A saw's coolant tank is open at the top. This part covers it, carries the pump and lets the used coolant back in without coarse chips. Datum: the saw's swivel axis, x to the rear, heights from the ledges that the part rests on.
- Tank walls: x 104 and 342, y ±242.
- Ledges: along both sides, inner edges at y ±216, with M5 threads at x 123 and 323, y ±226.
- Coolant, 6 L/min, falls over the front wall from 18 mm up, mostly near y 0.
- Pump, 1.1 kg: two M5 screws from above at x 183 and 289, y -187.
- Suction hose, 11 mm, in a rubber grommet for a 16 mm hole: x 150, y -110.
- Cable clip: M4 screw at x 300, y -158.
- A hand may lean on the middle with 200 N.
- It is lifted out to clear sludge.
- 2,000 a year.

A flat plate is enough, because ledges carry it along both sides. Its thickness comes from the hand that leans on it. Over the 432 mm between the ledges, 200 N gives 200 x 432 / 4 = 21.6 N m, or 65 N/mm² across the row of strainer holes in 3.04 mm sheet. Sheet of half the thickness would reach 260 N/mm² and stay bent.

All openings are cut by laser in one go from S235. Behind the front wall, 55 holes of 4 mm form the strainer. Together they open 690 mm², so 6 L/min passes at about 0.15 m/s and does not pile up.

The plate is 1 mm clear of the walls all round, so it lifts out easily. The holes for pump and cable clip, 6.4 and 5.4 mm, take press-in nuts, because nobody can hold a nut underneath once the cover is down. The suction hose has its 16 mm hole for the grommet.

The part in CadQuery (millimetres):

```python
"""Tank cover."""

import cadquery as cq

SHEET_THICK = 3.04
CLEAR = {3: 3.4, 4: 4.5, 5: 5.5, 6: 6.6, 8: 9, 10: 11, 12: 13.5}
CLINCH = {4: (5.4, 7.9, 2), 5: (6.4, 8.7, 2)}  # self-clinching nuts: hole, body, height
STAND_L = 500
STAND_W = 490
STAND_X = 95
BASE_REAR = STAND_X + STAND_L / 2
SIDE_Y = STAND_W / 2
INNER_Y = SIDE_Y - SHEET_THICK
DECK_END = 104
TANK_X = 223
TANK_SCREW_AT = (100, 226)
TANK_SCREW_XY = [(TANK_X + a * TANK_SCREW_AT[0], b * TANK_SCREW_AT[1]) for a in (-1, 1) for b in (-1, 1)]
PUMP_X = 236
PUMP_Y = -206
PUMP_SCREW_XY = [(-53, 19), (53, 19)]
LEAD_SCREW_XY = (300, -158)
SUCTION_XY = (150, -110)
GROMMET_HOLE = 16

PUMP_NUT_XY = [(PUMP_X + x, PUMP_Y + y) for x, y in PUMP_SCREW_XY]

cover = (
    cq.Workplane("XY", origin=(DECK_END + 1, 0, 0))
    .box(BASE_REAR - SHEET_THICK - DECK_END - 2, 2 * (INNER_Y - 1), SHEET_THICK, centered=(False, True, False))
    .edges("|Z")
    .fillet(3)
    .faces(">Z")
    .workplane(origin=(0, 0, 0))
    .pushPoints(TANK_SCREW_XY)
    .hole(CLEAR[5])
    .pushPoints(PUMP_NUT_XY)
    .hole(CLINCH[5][0])
    .pushPoints([LEAD_SCREW_XY])
    .hole(CLINCH[4][0])
    .pushPoints([(DECK_END + 16 + 10 * i, 10 * j) for i in range(5) for j in range(-5, 6)])  # strainer
    .hole(4)
    .pushPoints([SUCTION_XY])
    .hole(GROMMET_HOLE)
)

result = cover
```
